This deck closes a robot's base at z 198 (mm from the floor point midway between the drive wheels, y rearward) and takes the push of its wheel springs. Each spring presses up at (±129, 0) with 120 N, or 140 N at full travel; guide rods beside them, at (±129, ±38), end in M6 threads. A rubber spigot with an M4 stud centres each spring. Rubber rings on the rods, 28 mm across, end each wheel's rise against the deck; they press with about 260 N each when the laden robot, 70 kg, leans on one drive tyre. Columns with M8 threads at (±178, ±108) carry the tower through it. Plastic skirts meet at y 0, with inner faces at x ±207 and y ±242; their seams need threads behind them at z 58 and 189. At the rear, at z 165, a rocker switch needs a 28.7 × 22 cut-out at x 102, y 241.85, and a 22 mm button a seat at x -102, y 234. A scanner hangs on studs at (±43, -175), its 52 mm dome passing up. The cover on top is fixed at (±120, -95) and (±120, 170), and the vestige of its gate, at (0, 0), needs a 10 mm hole. A depth camera stands on the deck at (-85, -202), with an M3 screw 27 mm to each side and a 12 × 7 socket that passes down. Cables pass up at (-70, 200), through a grommet for a 30 mm hole. 3,000 a year.

One bent sheet can do the work of a deck and four brackets, so I cut it by laser from 2 mm S355, bend it and powder coat it.

**Spring load.** The rods on both sides of each spring hold the sheet down, 76 mm apart. A strip as wide as that span, less the nut's hole, sees 140 × 76/4 = 2,660 N mm, or about 56 MPa against 355. The rubber rings press round the rods' screws, whose heads are 10.5 mm across. Even with all 260 N at a ring's rim, 8.75 mm out from the head's, the sheet sees 260 × 8.75/(π × 10.5) = 69 N mm per mm, or about 103 MPa.

**Skirt seams.** Two legs, 24 mm wide, hang down to z 48 just 0.15 mm inside the skirts. Their clinch nuts take the seam screws, and the legs back the plastic.

**Controls.** Two flanges 44 mm wide bend down at the rear, each at the depth its switch or button needs. The deck is notched around the button's flange, which lies farther in.

The scanner's dome passes a 56 mm hole. Clinch nuts give threads to the cover's screws.

The model, in FreeCAD:

```python
"""Base deck."""

import math
import FreeCAD as App
import Part
from FreeCAD import Vector

X = Vector(1, 0, 0)
Y = Vector(0, 1, 0)
Z = Vector(0, 0, 1)
SIDES = (1, -1)
HALF_W, HALF_L, CORNER = 210, 245, 80
WALL = 3  # all covers
GATE_WAY = 10  # hole in a sheet under a moulding's gate, for its vestige
SEAM_SCREW_Z = (58, 189)
SWITCH_AT = (102, 165)
SWITCH_CUT = (28.5, 22)
SWITCH_FLANGE = 44
FREEWHEEL_AT = (-SWITCH_AT[0], SWITCH_AT[1])  # freewheel button, flush with the rear skirt
SHEET = 2
BASE_DECK_Z = 198
STANDOFFS = [(sx * 178, sy * 108) for sx in SIDES for sy in SIDES]
SLOT_COVER_SCREWS, SLOT_COVER_GATE = [(s * 120, y) for s in SIDES for y in (-95, 170)], (0, 0)
SEAM_BRACKET_X, SEAM_BRACKET_W = HALF_W - WALL - 0.15, 24
TRUNK = (-70, 200)
GROMMET_PLAY = 0.2
SLIDER_X = 129
ROD_Y = 38
ROD_HOLE = 6.4
DEPTH_PITCH = 54
DEPTH_SOCKET = (12, 7, 6)
DEPTH_AT = (-85, -202)
LIDAR_Y = -175
LIDAR = (56, 15, 52, 41)
LIDAR_STUD_X = 43
STOP_D = 22
BEZEL = (29.5, 11)
CLEAR = {3: 3.4, 3.5: 4, 4: 4.5, 5: 5.5, 6: 6.6, 8: 9}
CLINCH = {3: (4.2, 6.3, 1.5), 4: (5.4, 7.9, 2), 5: (6.4, 8.7, 2), 6: (8.7, 11, 4)}  # self-clinching nuts: shank, body, height


def about(middle, size):
    return middle - size / 2, middle + size / 2


def holes(points, way, d, depth):
    """Round cutters that start at the points and run along way."""
    return [Part.makeCylinder(d / 2, depth, p, way) for p in points]


def grid(middle, a, b):
    """The four corners of a hole pattern."""
    return [(middle[0] + s * a / 2, middle[1] + t * b / 2) for s in SIDES for t in SIDES]


def outline(corners):
    """Face with right-angled corners, each given as its point and its radius."""
    bends = []
    for i, (p, r) in enumerate(corners):
        back = (corners[i - 1][0] - p).normalize()
        ahead = (corners[(i + 1) % len(corners)][0] - p).normalize()
        bends.append((p + back * r, p + (back + ahead) * (r * (1 - math.sqrt(0.5))), p + ahead * r))
    edges = []
    for i, (start, middle, end) in enumerate(bends):
        if corners[i][1]:
            edges.append(Part.Arc(start, middle, end).toShape())
        edges.append(Part.LineSegment(end, bends[(i + 1) % len(bends)][0]).toShape())
    return Part.Face(Part.Wire(edges))


def plate(middle, width, length, radius):
    """Rounded rectangle through the thickness of the deck."""
    corners = [(Vector(middle[0] + s * width / 2, middle[1] + t * length / 2, BASE_DECK_Z), radius)
               for s, t in ((1, 1), (-1, 1), (-1, -1), (1, -1))]
    return outline(corners).extrude(Z * SHEET)


def folded(along, span, points, thick, radius):
    """Sheet that is bent at right angles about one axis: points give its middle line in the other two coordinates, span its extent."""
    k = [abs(v) for v in along].index(1)
    line = [Vector(*p[:k], span[0], *p[k:]) for p in points]
    ways = [(b - a).normalize() for a, b in zip(line, line[1:])]
    lefts = [along.cross(w) * (thick / 2) for w in ways]
    shifts = [lefts[0], *(a + b for a, b in zip(lefts, lefts[1:])), lefts[-1]]
    turns = [a.cross(b).dot(along) for a, b in zip(ways, ways[1:])]
    left_radii = [0, *(radius if t > 0 else radius + thick for t in turns), 0]
    right_radii = [0, *(radius + thick if t > 0 else radius for t in turns), 0]
    left = [(p + s, r) for p, s, r in zip(line, shifts, left_radii)]
    right = [(p - s, r) for p, s, r in zip(line, shifts, right_radii)]
    return outline(left + right[::-1]).extrude(along * (span[1] - span[0]))


def pierce(z, depth, holes_by_size):
    """Cutters for holes through a level sheet, from its underside z to depth: diameters and their places."""
    cutters = []
    for d, points in holes_by_size:
        cutters += holes([Vector(x, y, z) for x, y in points], Z, d, depth)
    return cutters


DEPTH_SCREWS = [(DEPTH_AT[0] + s * DEPTH_PITCH / 2, DEPTH_AT[1]) for s in SIDES]
RODS, SPRINGS_AT = grid((0, 0), 2 * SLIDER_X, 2 * ROD_Y), [(s * SLIDER_X, 0) for s in SIDES]
LIDAR_STUDS = [(s * LIDAR_STUD_X, LIDAR_Y) for s in SIDES]
SWITCH_ORIGIN = Vector(SWITCH_AT[0], SEAM_BRACKET_X + HALF_L - HALF_W, SWITCH_AT[1])
FREEWHEEL_ORIGIN = Vector(FREEWHEEL_AT[0], HALF_L - BEZEL[1], FREEWHEEL_AT[1])

leg, level, foot = SEAM_BRACKET_X - SHEET / 2, BASE_DECK_Z + SHEET / 2, SEAM_SCREW_Z[0] - 10

deck = plate((0, 0), 2 * HALF_W - 16, 2 * HALF_L - 14, CORNER - 8)
relief_w, relief_l = SWITCH_FLANGE + 6, 2 * (BEZEL[1] + 6)
deck = deck.cut(Part.makeBox(relief_w, relief_l, SHEET, Vector(
    FREEWHEEL_AT[0] - relief_w / 2, HALF_L - relief_l / 2, BASE_DECK_Z)))  # relief of the freewheel button's flange
deck = deck.cut(plate(DEPTH_AT, DEPTH_SOCKET[0] + 1, DEPTH_SOCKET[1] + 1, 0.5))

bends = [folded(Y, about(0, SEAM_BRACKET_W), [(-leg, foot), (-leg, level), (leg, level), (leg, foot)], SHEET, 1.6)]  # backs the skirts' seams
for x, y, z in (SWITCH_ORIGIN, FREEWHEEL_ORIGIN):  # flanges for the main switch and the freewheel button
    bends.append(folded(X, about(x, SWITCH_FLANGE), [(0, level), (y - SHEET / 2, level), (y - SHEET / 2, z - SWITCH_FLANGE / 2)], SHEET, 1.6))
deck = deck.multiFuse(bends).removeSplitter()

cuts = holes([Vector(-HALF_W, 0, z) for z in SEAM_SCREW_Z], X, CLINCH[4][0], 2 * HALF_W)
cuts += holes([FREEWHEEL_ORIGIN], Vector(0, -1, 0), STOP_D + 0.3, SHEET)
cut_w, cut_h = SWITCH_CUT[0] + 0.2, SWITCH_CUT[1]
cuts.append(Part.makeBox(cut_w, SHEET, cut_h, SWITCH_ORIGIN - Vector(cut_w / 2, SHEET, cut_h / 2)))
cuts += pierce(BASE_DECK_Z, SHEET, [
    (CLEAR[8], STANDOFFS), (ROD_HOLE, RODS), (CLINCH[4][0], SLOT_COVER_SCREWS + SPRINGS_AT), (CLINCH[3][0], DEPTH_SCREWS), (4, LIDAR_STUDS),
    (LIDAR[2] + 4, [(0, LIDAR_Y)]), (30 + GROMMET_PLAY, [TRUNK]), (GATE_WAY, [SLOT_COVER_GATE])])

result = deck.cut(cuts).removeSplitter()
Part.show(result)
```
